Hoist masts are H-shaped posts, 120 mm wide and 2,540 mm long. This part is the post's flange toward the line's centre, needed 24 times a year.

Distances run from the top end and from the web's centreline:
- The web is 8 mm thick and welded along the middle.
- A wear strip, 40 × 8 mm, lies on the web side, centred 40 mm to one side. Its M5 threads are 110, 690, 1,270, 1,850 and 2,430 mm down.
- Four M16 bolts at 205, 315, 425 and 535 mm and two 10 mm dowels at 260 and 480 mm hold the post, all 32 mm to the other side.
- The plate they bolt to covers the top 585 mm, with a 4 mm gap that shims fill round the bolts and dowels.
- A hollow tie, 60 × 100 mm, is welded on centrally, 2,395 mm down. It needs a vent, which in one of the mirrored flanges also passes a 5 mm cable.

A roller presses the strip with 1.1 kN, 42 mm from the web's centreline. Mist is corrosive.

The roller bends the flange's free half: 1.1 kN × 38 mm = 42 Nm at the web. Spread over about 100 mm of length, a 10 mm flat sees some 25 MPa. So the part is a 120 × 10 flat in S355, sawn to 2,540 mm. Paint keeps the mist off it.

The strip's screws come from the outside and are countersunk. A 5 mm cap head would foul the plate 4 mm away at the topmost screw. Bolts and dowels use the other half of the flange, so their nuts stay out of the roller's path.

Bolt holes of 17.5 mm are drilled in the loose flat. Welding the web moves the flange, so the strip's holes are drilled from the strip itself once the post is straight, before the tie goes on beside the lowest one. The dowel holes are reamed late for the same reason. An 11 mm hole, 15 mm off centre beside the web, vents the tie.

CAD program (CadQuery, mm):

```python
"""Inner flange LH.

The origin is the flange's middle, 1270 below its top end; +z is up, +y the wear strip's side, -x the outside.
"""

import cadquery as cq

CLEAR = {3: 3.2, 4: 4.5, 5: 5.5, 6: 6.6, 8: 9, 10: 11, 12: 13.5, 14: 15.5, 16: 17.5}
SUNK_HEAD = 2.24  # ISO 10642: head over thread diameter
TOP = 4200  # height over the floor
POST = 120
FOOT_Z = 1660
FLANGE_T = 10
POST_L = TOP - FOOT_Z
POST_Z = (TOP + FOOT_Z) / 2
TIE_Z, TIE_VENT_Y = 1805, 15
MAST_BOLT_Y, MAST_BOLT_ZS, DOWEL_ZS = 32, (3665, 3775, 3885, 3995), (3720, 3940)
DOWEL_D = 10
STRIP_W = 40
STRIP_PITCH = 580
STRIP_Y = (POST - STRIP_W) / 2
STRIP_SCREW_ZS = [k * STRIP_PITCH for k in range(-2, 3)]


def make_post_flange(side):
    """The wear strip's screws are sunk in its face on that side."""
    face = cq.Plane(origin=(side * FLANGE_T / 2, STRIP_Y, 0), xDir=(0, side, 0), normal=(side, 0, 0))
    return (
        cq.Workplane("XY")
        .box(FLANGE_T, POST, POST_L)
        .copyWorkplane(cq.Workplane(face))
        .pushPoints([(0, z) for z in STRIP_SCREW_ZS])
        .cskHole(CLEAR[5], SUNK_HEAD * 5, 90)
    )


side = -1

result = (
    make_post_flange(side)
    .copyWorkplane(cq.Workplane("YZ", origin=(FLANGE_T / 2, 0, 0)))
    .pushPoints([(-MAST_BOLT_Y, z - POST_Z) for z in MAST_BOLT_ZS])
    .hole(CLEAR[16])
    .pushPoints([(-MAST_BOLT_Y, z - POST_Z) for z in DOWEL_ZS])
    .hole(DOWEL_D)
    .pushPoints([(-TIE_VENT_Y, TIE_Z - POST_Z)])
    .hole(CLEAR[10])  # vents the tie; in one of the mirrored flanges it also passes a cable
)
```
